- Upright support in the stand of a twin-arm welding robot. One stands at the front and one at the rear, 320 mm apart between centres, and together they carry two sloping mounting pads.
- Heights are from the cell frame, widths from the stand's centre line.
- Below: a flat steel shelf, 10 mm thick, top at 120 mm, reaching 315 mm to each side.
- Above: the pads' undersides meet at 306.8 mm on the centre line and fall away at 30° to both sides, out to 331 mm.
- Worst load on one support: two shoulder drives braking at 1,500 N·m each, over 320 mm, plus half of 300 kg. That is about 11 kN down.
- The stand is never taken apart.
- 500 a year.

Shelf and pads leave a low triangle to fill, and a flat plate does it. It is laser-cut from 10 mm S235 and welded to both, since nothing has to come apart.

The two upper edges follow the pads at 30°, so the pads lie on them along their length. Carried on, those edges would run out past the shelf's end, in a knife edge 324 mm from the centre. I cut the plate off at 305 mm instead. That leaves an end 10.7 mm high, which a weld can turn round, and 10 mm of shelf beyond it.

Over the 610 × 10 mm foot, 11 kN is 1.8 MPa. So strength doesn't set the thickness; it matches the shelf's, so that both sides of the weld heat alike.

CAD program (FreeCAD, mm):

```python
"""Riser gable."""

import math

import FreeCAD as App
import Part
from FreeCAD import Vector

LEAN, FOOT_X, FOOT_Z = 30, 195, 215
SLOPE = math.tan(math.radians(LEAN))
PAD_T = 18
GABLE_T = 10
GABLE_HALF = 305
GABLE_TOP = FOOT_Z + FOOT_X * SLOPE - PAD_T / math.cos(math.radians(LEAN))
SHELF_T = 10
SHELF_Z = 110

eaves, sill = GABLE_TOP - GABLE_HALF * SLOPE, SHELF_Z + SHELF_T
points = [
    Vector(-GABLE_HALF, sill, 0),
    Vector(GABLE_HALF, sill, 0),
    Vector(GABLE_HALF, eaves, 0),
    Vector(0, GABLE_TOP, 0),
    Vector(-GABLE_HALF, eaves, 0),
]
outline = Part.makePolygon(points + points[:1])
gable = Part.Face(outline).extrude(Vector(0, 0, GABLE_T))

result = gable
Part.show(result)
```
